- Holds a sealed control box upright at the rear of a spraying robot.
- Datum: deck top, on the centreline, at the line of two M4 threads 35 mm to each side; x runs back.
- Box: 156 wide, 104 high, about 0.5 kg with its plugs. Its mounting face stands at x = 16, its middle 54 mm up. It takes 3.5 mm thread-forming screws from the front, on 144 × 92 mm. Leads leave at both ends, in angled plugs that point forward past the bracket, 96 mm or more from the centreline.
- In the way: two 14 mm columns at x = 0, 70 mm to each side, and a plate on top of them, underside 123 mm up, rear edge at x = 12. A cover slopes in from both sides: 121 mm up, its inside is 94 mm from the centreline.
- Shocks of 5 g; rain and mist.
- 150 a year.

This is an angle bracket that has to dodge two columns. I cut it from 2.5 mm 5052 and fold it once, then powder-coat it.

The foot points forward and is 110 mm wide, which leaves 8 mm to each column. The wall behind them can be wider: 180 mm, enough for the box's screws at 72 mm. The lower pair sits only 8 mm above the deck, beside the foot, so the wall runs down past the bend there, with 4 mm relief notches between, and stops 1 mm above the deck.

The wall ends at 121 mm, just under the level of the plate above. The box's ends are left open for its leads.

Strength is no issue: 25 N at 54 mm height bends the 110 mm wide fold with 12 MPa. The box goes on first, on the bench, while its screws can be reached.

The model, in CadQuery:

```python
"""Tail plate. Carries the spray box; the leads pass beside it.
Drawn where it stands in the robot: the brief's datum is at x = 384, y = 0, z = 363."""

import cadquery as cq

CLEAR = {3: 3.4, 4: 4.5, 5: 5.5, 6: 6.6, 8: 9}  # ISO 273 medium
HULL_TOP = 330
SEAL_GAP = 2
DECK_T = 2
DECK_LOW = HULL_TOP + SEAL_GAP
DECK_Z = DECK_LOW + DECK_T
SPRAY_BOX, SPRAY_BOX_Z = (156, 104, 36), 417  # upright behind the tail plate, with its lid to the rear
PROFILE = 20
RAIL_SPACER = 6
RAIL_TOP = DECK_Z + RAIL_SPACER + PROFILE
COVER_T = 2.5
UPPER_T = 3
UPPER_Z = RAIL_TOP + UPPER_T
TAIL_X, TAIL_Y, TAIL_SCREWS = 400, 90, [(384, -35), (384, 35)]
STAGE_Z = 488
RING_RECESS = 2
STAGE_LOW = STAGE_Z - RING_RECESS
BEND_R = 2 * COVER_T  # outside radius; the inner radius is COVER_T

# The foot, its bend and the tongue of the wall between the two reliefs
foot = (
    cq.Workplane("XZ")
    .moveTo(TAIL_X - 26, UPPER_Z)
    .lineTo(TAIL_X - BEND_R, UPPER_Z)
    .tangentArcPoint((TAIL_X, UPPER_Z + BEND_R), relative=False)
    .lineTo(TAIL_X, UPPER_Z + 7)
    .lineTo(TAIL_X - COVER_T, UPPER_Z + 7)
    .lineTo(TAIL_X - COVER_T, UPPER_Z + BEND_R)
    .tangentArcPoint((TAIL_X - BEND_R, UPPER_Z + COVER_T), relative=False)
    .lineTo(TAIL_X - 26, UPPER_Z + COVER_T)
    .close()
    .extrude(55, both=True)
)

wall = [(59, UPPER_Z + 7), (59, UPPER_Z + 1), (TAIL_Y, UPPER_Z + 1), (TAIL_Y, STAGE_LOW - 2)]
plate = (
    cq.Workplane("YZ", origin=(TAIL_X, 0, 0))
    .polyline(wall + [(-y, z) for y, z in wall[::-1]])
    .close()
    .extrude(-COVER_T)
    .union(foot)
)

tail_holes = (
    cq.Workplane("XY", origin=(0, 0, UPPER_Z))
    .pushPoints(TAIL_SCREWS)
    .circle(CLEAR[4] / 2)
    .extrude(COVER_T)
)
box_holes = (
    cq.Workplane("YZ", origin=(TAIL_X, 0, SPRAY_BOX_Z))
    .rarray(SPRAY_BOX[0] - 12, SPRAY_BOX[1] - 12, 2, 2)
    .circle(4 / 2)
    .extrude(-COVER_T)
)

result = plate.cut(tail_holes).cut(box_holes)
```
